At the far end of a belt-driven linear axis, this part holds the idler's stud and lets the belt be tensioned. Take the stud's axis as x = y = 0, the machined bed as z = 0, and x pointing away from the motor: the stud has a 5.03 mm foot, 5.7 mm long, whose collar rests at z = 6, and the belt pulls it toward -x with 230 N at z = 14. The bed has M4 threads at x = 17, y = -7 and 15; an M4 tensioning screw comes through the end wall at x = 32, along x at y = 4, z = 9, and 2 mm of adjustment each way is wanted. A belt clamp passes at x = -14, side walls stand at y = -20 and 30, and 300 are needed a year.

The block must slide on the bed, stay square under a pull 14 mm above it, and be drawn by one screw. I mill it from 6061 bar as a 36 x 36 x 6 mm plate with a lug.

- The stud presses into a 5 mm hole through the full 6 mm.
- Two slots, 4.5 mm wide with 4 mm between their end centres, give the 2 mm each way over the bed's threads.
- The lug is 8 mm thick and 12 mm wide, with an M4 thread right through. The pull bends it with 230 x 3 = 690 N mm, about 5 MPa at its root.

The belt tries to tip the block about its edge at x = -10. The screws sit 27 mm from there, and 25 mm when the block is drawn 2 mm out, so they share at most 230 x 14 / 25 = 129 N. The lug's face stays 6 mm off the end wall, which leaves room for the adjustment.

The model, in CadQuery:

```python
"""Idler block. Here z = 0 is the plate's upper face; the bed lies at z = -6."""

import cadquery as cq

CLEARANCE = {2.5: 2.9, 3: 3.4, 4: 4.5, 5: 5.5, 6: 6.6, 8: 9}  # ISO 273 medium
FLOOR = -6
IDLER_SCREWS = [(17, y) for y in (-7, 15)]
TENSION_Y, TENSION_Z, LUG = 4, 3, (18, 26)
STUD_D = 5


def block(x0, x1, y0, y1, z0, z1):
    return cq.Workplane("XY", origin=(x0, y0, z0)).box(x1 - x0, y1 - y0, z1 - z0, centered=False)


def slab(x0, x1, y0, y1, z0, z1, radius):
    """A block with round upright corners."""
    return block(x0, x1, y0, y1, z0, z1).edges("|Z").fillet(radius)


part = (
    slab(-10, LUG[1], -14, 22, FLOOR, 0, 2)
    .union(block(*LUG, TENSION_Y - 6, TENSION_Y + 6, 0, TENSION_Z + 6))
    .copyWorkplane(cq.Workplane("XY"))
    .circle(STUD_D / 2)
    .cutBlind(FLOOR)
    # slots, for the belt's tension
    .copyWorkplane(cq.Workplane("XY"))
    .pushPoints(IDLER_SCREWS)
    .slot2D(4 + CLEARANCE[4], CLEARANCE[4])
    .cutBlind(FLOOR)
    .copyWorkplane(cq.Workplane("YZ", origin=(LUG[1], TENSION_Y, TENSION_Z)))
    .circle(4 / 2)
    .cutBlind(LUG[0] - LUG[1])
)

result = part
```
